Three 150 mm balls roll in a row along this track to the exit of a drone's drop rack. It fits between two end frames 462 mm apart, each with a pair of M3 screw holes 8 mm either side of the lane's middle and 11 mm below the running surface; two 4 mm cross supports lie 10 mm below that surface, with their middles 118 mm ahead of mid-length and 138 mm behind it. Each ball presses with up to 26 N in a climb, ash and rain get in, and 200 tracks are wanted a year.

The middle ball sits almost halfway between the supports, which leave a 252 mm span. It bends the track with 26 × 252 / 4 = 1,640 N mm. A flat strip 34 mm wide and 1.2 mm thick would see 200 MPa and yield. With both edges bent down 10 mm, the section modulus rises to about 64 mm³ and the stress falls to 26 MPa. The flanges also stand on the supports.

5052-H32 sheet bends without cracking and resists corrosion. The blank is laser cut, bent with an inside radius equal to its thickness, and anodised.

At each end a tab, 28 mm wide and 16 mm deep, turns down flat against the frame and has two 3.4 mm screw holes. The side flanges stop 5 mm short of the ends, so the bends never meet in a corner. The running surface stays smooth, with no screw head in the balls' way.

The part in FreeCAD (millimetres):

```python
"""Floor rail."""

import FreeCAD as App
import Part
from FreeCAD import Vector

CLEAR = {2.5: 2.9, 3: 3.4, 4: 4.5, 5: 5.5}


def pair(x, y):
    return [(x, y), (-x, y)]


RACK_L = 470
FRAME_T = 4
BALL_D = 150
FLOOR_W, FLOOR_T, FLOOR_SIDE, FLOOR_END, FLOOR_TAB, FLOOR_RELIEF, FLOOR_SCREW = 34, 1.2, 10, 16, 28, 5, (8, -86)

LANE_L = RACK_L - 2 * FRAME_T


def rounded_box(width, length, bottom, top, radius):
    """A box centred on the Z axis, with its two top edges along Y rounded."""
    box = Part.makeBox(width, length, top - bottom, Vector(-width / 2, -length / 2, bottom))
    edges = [e for e in box.Edges
             if abs(e.CenterOfMass.z - top) < 1e-6 and abs(e.CenterOfMass.y) < 1e-6]
    return box.makeFillet(radius, edges)


def bent_sheet(width, length, drop, t):
    """Sheet with both sides bent down, its bends along Y: the top is at z = 0, and the inside radius is t."""
    outside = rounded_box(width, length, -drop, 0, 2 * t)
    inside = rounded_box(width - 2 * t, length, -drop, -t, t)
    return outside.cut(inside)


t = FLOOR_T
sides = bent_sheet(FLOOR_W, LANE_L - 2 * FLOOR_RELIEF, FLOOR_SIDE, t)
ends = bent_sheet(LANE_L, FLOOR_TAB, FLOOR_END, t).rotated(Vector(0, 0, 0), Vector(0, 0, 1), 90)
rail = sides.fuse(ends).removeSplitter()
for x, z in pair(*FLOOR_SCREW):
    rail = rail.cut(Part.makeCylinder(CLEAR[3] / 2, LANE_L, Vector(x, LANE_L / 2, z + BALL_D / 2), Vector(0, -1, 0)))

result = rail
Part.show(result)
```
